- Housing of a bedside air pump unit, within 140 x 130 x 60 mm with feet and fittings.
- Datum: middle of the underside, z up, user at -y.
- Top unit: a panel 115.3 x 101.3 x 1.5 mm, to lie flush; four posts at (±36, ±28), 5.8 mm across, end at z = 20 and take 2.6 mm screws from below.
- Pump: two rubber ears, 2 mm thick, with 4.4 mm holes, undersides at z = 16, screws at (16, 1.5) and (16, -35.5).
- Two solenoids, 20 x 15 x 13 mm, on the floor under a clamp screwed at (-8, 20).
- Vent valve, 15 x 10 x 13 mm, near x = 42.5.
- Rear: USB plug boot of 12.35 x 6.5 mm at x = 5, z = 37.6; M6 hose fitting with a 10 mm hexagon at x = 16, z = 23.5, tightened to 1 N m.
- Front: jack socket, body 8 mm wide, 11.5 mm long and 6 mm high, 5 mm nose, at x = 0, z = 24.
- The pump draws room air.
- 30,000 a year.

One ABS tub carries all the parts that stand on its floor, so they can be fitted from above. It is 118 x 104 mm at the rim and 45 mm high, with 2 mm walls and rounded corners. The walls lean in by 7 mm toward the foot, which is ample draft.

A 1.5 mm deep recess in the rim takes the panel flush. Four bosses locate the top's posts in shallow sockets, with the screws in wells from below. Stepped bosses for the pump's ears stop the screws after 0.3 mm of squeeze, so the rubber stays soft.

The vent valve snaps under two hooks. Windows in the floor beneath them let the mould form the catches without a slide. The jack snaps between two walls.

A hexagonal pocket in the rear wall keeps the hose fitting from turning, and a pad gives its nut a square seat. The USB opening is 13.4 x 7.6 mm. Four slots in the floor let air in.

CAD program (CadQuery, mm):

```python
"""Case."""

import math
import cadquery as cq

DRAFT = 1
CASE, CASE_R, CASE_HEIGHT, CASE_LEAN, CASE_WALL, CASE_RIM = (118, 104), 35, 45, 7, 2, 1
CASE_TAPER = math.degrees(math.atan(CASE_LEAN / CASE_HEIGHT))
PANEL = 1.5
JACK_HEIGHT, JACK_HOLE = 24, 5.3
POSTS, POST_JOINT = [(i * 36, k * 28) for i in (-1, 1) for k in (-1, 1)], 20
PILOT, SCREW_CLEAR, BOSS_D = 2.1, 3, 5.4  # for 2.6 thread-forming screws
BOARD_TOP = 36
USB_X = 5
USB_OPENING = (13.4, 7.6, 1.5)
PUMP_Y = -17
PUMP_Z = 17
SLEEVE_X = 16
SLEEVE_WALL = 2
SLEEVE_EARS = 18.5
EAR_SEAT = 7
EAR_COLLAR = 4.2
EAR_SQUEEZE = 0.3
SOLENOID = (20, 15, 13)
SOLENOID_Y = (9, 31)
CLAMP_X = -8
VENT, VENT_X, VENT_HOOK = (15, 10, SOLENOID[2]), 42.5, (7, 1.4, 0.6)  # hook: width at its root, thickness, catch
SHUT_OFF = 3.5  # the lean of the faces where the mould's halves meet
INNER_PORT = (3.1, 2, 6)
TEE_ARM = 3.5
SPIGOT_X = 16
SPIGOT_Z = 23.5
SPIGOT_THREAD = 6
SPIGOT_HEX, SPIGOT_SEAT = 10, 46.6  # its hexagon lies 2 deep in a pocket of the rear wall, with its floor at this y; 1 N m presses the flats with 15 MPa
JACK = (8, 11.5, 6)
JACK_FRONT = -46
JACK_CATCH = 0.5

SOLENOID_FRAMES = [(CLAMP_X - 5 + SOLENOID[0] / 2, SOLENOID_Y[0]), (CLAMP_X + 5 - SOLENOID[0] / 2, SOLENOID_Y[1])]
SPIGOT = cq.Plane(cq.Location((SPIGOT_X, SPIGOT_SEAT, SPIGOT_Z), (90 - 0.6 * DRAFT, 0, 0)))


def across(x, y, z):
    """A workplane square to the Y axis at the given point: its x to the right, its y up, its normal toward -Y."""
    return cq.Workplane("XZ", origin=(x, y, z))


def rounded(width, height, r):
    return cq.Sketch().rect(width, height).vertices().fillet(r)


def case_block(inset, depth):
    """The case's outline at the rim, carried down along the leaning walls."""
    outline = rounded(CASE[0] - 2 * inset, CASE[1] - 2 * inset, CASE_R - inset)
    return cq.Workplane("XY", origin=(0, 0, CASE_HEIGHT)).placeSketch(outline).extrude(-depth, taper=CASE_TAPER)


def case_body(inset=0):
    return case_block(inset, CASE_HEIGHT - inset).faces("<Z").edges().fillet(3 - inset)


def peg(places, d, start, end, draft=0.6 * DRAFT):
    """Round bosses or core pins along Z, d across at start and thinner toward end."""
    return cq.Workplane("XY", origin=(0, 0, start)).pushPoints(places).circle(d / 2).extrude(end - start, taper=draft)


SLEEVE_SCREWS = [(SLEEVE_X, PUMP_Y + s * SLEEVE_EARS) for s in (-1, 1)]
CLAMP_SCREW, CLAMP_Z = (CLAMP_X, sum(SOLENOID_Y) / 2), CASE_WALL + SOLENOID[2]
EAR_STOP = PUMP_Z + SLEEVE_WALL / 2 - EAR_SQUEEZE
USB_Z = BOARD_TOP + 1.6


def screw_wells():
    return peg(POSTS, 6.2, 0, POST_JOINT - 2).union(peg(POSTS, SCREW_CLEAR, POST_JOINT - 2, POST_JOINT, 0))


def wall_openings(side):
    """What passes through the front (-1) or the rear wall (1)."""
    y = side * (-JACK_FRONT - 0.2)
    if side < 0:
        return across(0, y, JACK_HEIGHT).circle(JACK_HOLE / 2).extrude(40)
    usb = across(USB_X, y, USB_Z).placeSketch(rounded(*USB_OPENING)).extrude(-40)
    flat = SPIGOT_HEX / 2 + 0.05
    corners = 2 / math.cos(math.pi / 6)
    pocket = (
        cq.Workplane(SPIGOT)
        .polygon(6, flat * corners)
        .workplane(offset=-40)
        .polygon(6, (flat + 40 * math.tan(math.radians(1.2 * DRAFT))) * corners)
        .loft(ruled=True)
    )
    thread = across(SPIGOT_X, SPIGOT_SEAT, SPIGOT_Z).circle(SPIGOT_THREAD / 2 + 0.2).extrude(CASE_WALL + 0.2, both=True)
    return usb.union(pocket).union(thread)


def spigot_pad():
    """Carries the wall on behind the spigot's pocket, and gives its nut a square seat."""
    r = SPIGOT_HEX / 2 + CASE_WALL
    foot, height = r + 0.3, SPIGOT_Z / 2 + 3
    top = foot - height * math.tan(math.radians(1.2 * DRAFT))
    return (
        cq.Workplane(SPIGOT)
        .workplane(offset=CASE_WALL)
        .circle(r)
        .extrude(-CASE_LEAN)
        .polyline([(-foot, -height), (foot, -height), (top, 0), (-top, 0)])
        .close()
        .extrude(-CASE_LEAN)
    )


VENT_MIDDLE = (VENT_X, SOLENOID_Y[0] - TEE_ARM - 2 * INNER_PORT[2] - 1 - VENT[0] / 2)


def hook_pair(corners):
    """An outline (x from the vent valve's middle, z) on both sides of it, as wide as a hook."""
    pair = (
        across(*VENT_MIDDLE, 0)
        .polyline(corners)
        .close()
        .extrude(VENT_HOOK[0], both=True)
        .mirror("YZ", (VENT_X, 0, 0), union=True)
    )
    width = cq.Workplane("XY", origin=(*VENT_MIDDLE, 0)).rect(2 * VENT[1], VENT_HOOK[0]).extrude(2 * VENT[2], taper=SHUT_OFF)
    return pair.intersect(width)


HOOK_FACE, HOOK_CATCH_Z = VENT[1] / 2 + 0.1, CASE_WALL + VENT[2]


def hook_windows():
    """The openings in the floor under the vent valve's two catches."""
    inner, top = HOOK_FACE - VENT_HOOK[2] - 0.8, HOOK_CATCH_Z
    return hook_pair([(inner - top * math.tan(math.radians(SHUT_OFF)), 0), (HOOK_FACE + 0.15, 0), (HOOK_FACE, top), (inner, top)])


def vent_hooks():
    """Two arms that snap over the vent valve."""
    (_, thick, catch), half, top = VENT_HOOK, HOOK_FACE, HOOK_CATCH_Z
    return hook_pair([(half, CASE_WALL), (half + thick + 0.3, CASE_WALL), (half + thick, top + 2.2), (half + 0.4, top + 2.2), (half - catch, top + 0.4), (half - catch, top), (half, top)])


body, room, within, recess = case_body(), case_body(CASE_WALL), case_body(CASE_WALL / 2), case_block(CASE_RIM, PANEL)
ears = PUMP_Z - SLEEVE_WALL / 2
bosses = [peg(POSTS, 9.2, CASE_WALL, POST_JOINT + 1), peg(SLEEVE_SCREWS, EAR_SEAT, CASE_WALL, ears), peg(SLEEVE_SCREWS, EAR_COLLAR, ears, EAR_STOP),
          peg([CLAMP_SCREW], BOSS_D + 0.3, CASE_WALL, CLAMP_Z - 0.2), vent_hooks(), spigot_pad().intersect(within)]
holes = [screw_wells(), peg(POSTS, 6, POST_JOINT, POST_JOINT + 1, -15), peg(SLEEVE_SCREWS, PILOT, EAR_STOP, CASE_WALL + 2), peg([CLAMP_SCREW], PILOT, CLAMP_Z, CASE_WALL),
         wall_openings(-1), wall_openings(1), hook_windows()]

# the mirror jack snaps in between two walls
back, half = JACK_FRONT + JACK[1] + 0.1, JACK[0] / 2 + 0.1
cradle_top, cradle_depth = JACK_HEIGHT + 1, JACK_HEIGHT + 1 - CASE_WALL
outline = cq.Wire.makePolygon(
    [
        cq.Vector(x, y, cradle_top)
        for x, y in [(half, -60), (half + 1.1, -60), (half + 1.1, back + 2), (half, back + 2), (half - JACK_CATCH, back + 0.5), (half - JACK_CATCH, back), (half, back)]
    ],
    close=True,
)
root = outline.offset2D(cradle_depth * math.tan(math.radians(0.6 * DRAFT)), "intersection")[0]
root = root.moved(cq.Location((0, 0, -cradle_depth)))
cradle = cq.Workplane(obj=cq.Solid.makeLoft([outline, root], True)).mirror("YZ", union=True)
rib = (
    cq.Workplane("XY", origin=(0, back - 3 - 20 / 2, CASE_WALL))
    .rect(1.35, 20)
    .extrude(JACK_HEIGHT - JACK[2] / 2 - CASE_WALL, taper=DRAFT / 2)
)
cradle = cradle.union(rib).intersect(within)

part = body.cut(room).cut(recess).union(cradle)
for boss in bosses:
    part = part.union(boss)

# fences round the solenoids' frames
fences = (
    cq.Sketch()
    .push(SOLENOID_FRAMES)
    .rect(SOLENOID[0] + 2.6, SOLENOID[1] + 2.6)
    .rect(SOLENOID[0] + 0.2, SOLENOID[1] + 0.2, mode="s")
    .rect(SOLENOID[0] + 3, 9, mode="s")
)
part = part.union(cq.Workplane("XY", origin=(0, 0, CASE_WALL)).placeSketch(fences).extrude(2.5))

for hole in holes:
    part = part.cut(hole)

# the pump breathes through these slots
slots = cq.Workplane("XY", origin=(-38, 8, 0)).rarray(3.5, 1, 4, 1).slot2D(14, 1.5, 90).extrude(CASE_WALL)

result = part.cut(slots)
```
